This is the starboard fin under a small survey boat. It keeps the boat on its line and touches bottom before the propeller's guard does.

The hull's bottom rises 12° outboard. Take as datum the fore-and-aft line on it 232 mm from the centreline, where the fin's inner face stands upright. Three M5 screws go up into blind threads, 115 mm apart, on a line 23 mm outboard of the datum, measured up the slope. The reinforced seat is 350 mm long. The guard hangs 175 mm below the datum, and nothing may go deeper than 225 mm.

Grounding puts 300 N sideways on the tip. If that is exceeded, the fin should give before the hull does. Fresh and salt water; sixty a year.

One piece of 3 mm aluminium 5052, laser-cut and bent once, gives both fin and flange. The alloy bends without cracking and resists salt water; powder coat covers it.

The flange is 36 mm wide and follows the 12° slope, with three 5.5 mm holes. The fin reaches 202 mm down, 27 mm below the guard. It is 300 mm long at the root and 90 mm at the tip before rounding, because the bending moment grows towards the hull. The forward edge slopes, so weed and ropes slide off, and the bottom corners have 30 mm radii.

The weakest section runs through the flange's holes, where 283 mm of width is left. At 300 N the lever to it is about 205 mm, so the stress is 300 × 205 × 6 / (283 × 3²) = 145 MPa. That is three quarters of yield. Near 400 N the skeg bends, and it is cheap to replace from outside.

The model, in build123d:

```python
"""Starboard skeg."""

from math import cos, radians, sin, tan
from build123d import *

def sind(angle):
    return sin(radians(angle))


def cosd(angle):
    return cos(radians(angle))


def tand(angle):
    return tan(radians(angle))


def polar(radius, angle):
    return radius * cosd(angle), radius * sind(angle)


SIDES = (-1, 1)  # port, starboard
THIN, SHEET, PLATE = 2, 3, 4  # aluminium 5052
BEND_R = {THIN: 2, SHEET: 4, PLATE: 5}
CLEAR = {3: 3.4, 4: 4.5, 5: 5.5, 6: 6.6}
KEEL_Z = 180
PAD_HALF, DEADRISE = 130, 12  # flat keel pad and vee bottom
SKEG_X, SKEG_Y, SKEG_ROOT, SKEG_TIP, SKEG_FLANGE = 232, 220, 300, 90, 36
SKEG_TOP_Z, SKEG_MIDDLE_Y = KEEL_Z + (SKEG_X - PAD_HALF) * tand(DEADRISE), SKEG_Y + SKEG_ROOT / 2
SKEG_BOLT_OUT, SKEG_BOLTS = 23, (-115, 0, 115)
HANGING = (Align.CENTER, Align.CENTER, Align.MAX)


def drill(places, d, depth):
    """Plain holes, down from each place."""
    with Locations(*places):
        Cylinder(d / 2, depth, align=HANGING, mode=Mode.SUBTRACT)


def bent_section(points, t):
    """The section of bent sheet: points follow one face, and the metal lies to their left."""
    points = [Vector(p) for p in points]
    ways = [(b - a).normalized() for a, b in zip(points, points[1:])]
    lefts = [Vector(-w.Y, w.X) for w in (ways[0], *ways, ways[-1])]
    others = [p + (a + b) * (t / (1 + a.dot(b))) for p, a, b in zip(points, lefts, lefts[1:])]
    with BuildSketch(mode=Mode.PRIVATE) as section:
        Polygon(*others, *points[::-1], align=None)
        for near, far, a, b in zip(points[1:], others[1:], ways, ways[1:]):
            inner, outer = (far, near) if a.cross(b).Z > 0 else (near, far)
            fillet(section.vertices().sort_by_distance(inner)[0], BEND_R[t])
            fillet(section.vertices().sort_by_distance(outer)[0], BEND_R[t] + t)
    return section.face()


def on_bottom(side, out, y):
    """A place on the vee bottom, so far outboard of the skeg; z points into the water."""
    return Location(Plane((side * (SKEG_X + out * cosd(DEADRISE)), y, SKEG_TOP_Z + out * sind(DEADRISE)), x_dir=(side * cosd(DEADRISE), 0, sind(DEADRISE)), z_dir=(side * sind(DEADRISE), 0, -cosd(DEADRISE))))


SKEG_HOLES = [on_bottom(side, SKEG_BOLT_OUT, SKEG_MIDDLE_Y + y) for side in SIDES for y in SKEG_BOLTS]

with BuildPart() as skeg:
    extrude(Plane.XZ * bent_section([polar(SKEG_FLANGE, DEADRISE), (0, 0), (0, -SKEG_TOP_Z)], SHEET), SKEG_ROOT, dir=(0, 1, 0))
    with BuildSketch(Plane.YZ) as fin:
        Polygon((0, 20), (0, -SKEG_TOP_Z), (SKEG_TIP, -SKEG_TOP_Z), (SKEG_ROOT, -24), (SKEG_ROOT, 20), align=None)
        fillet(fin.vertices().group_by(Axis.Y)[0], 30)
    extrude(amount=SKEG_FLANGE, mode=Mode.INTERSECT)
    drill([Pos(-SKEG_X, -SKEG_Y, -SKEG_TOP_Z) * place * Pos(Z=SHEET) for place in SKEG_HOLES[len(SKEG_BOLTS):]], CLEAR[5], SHEET)

result = skeg.part
```
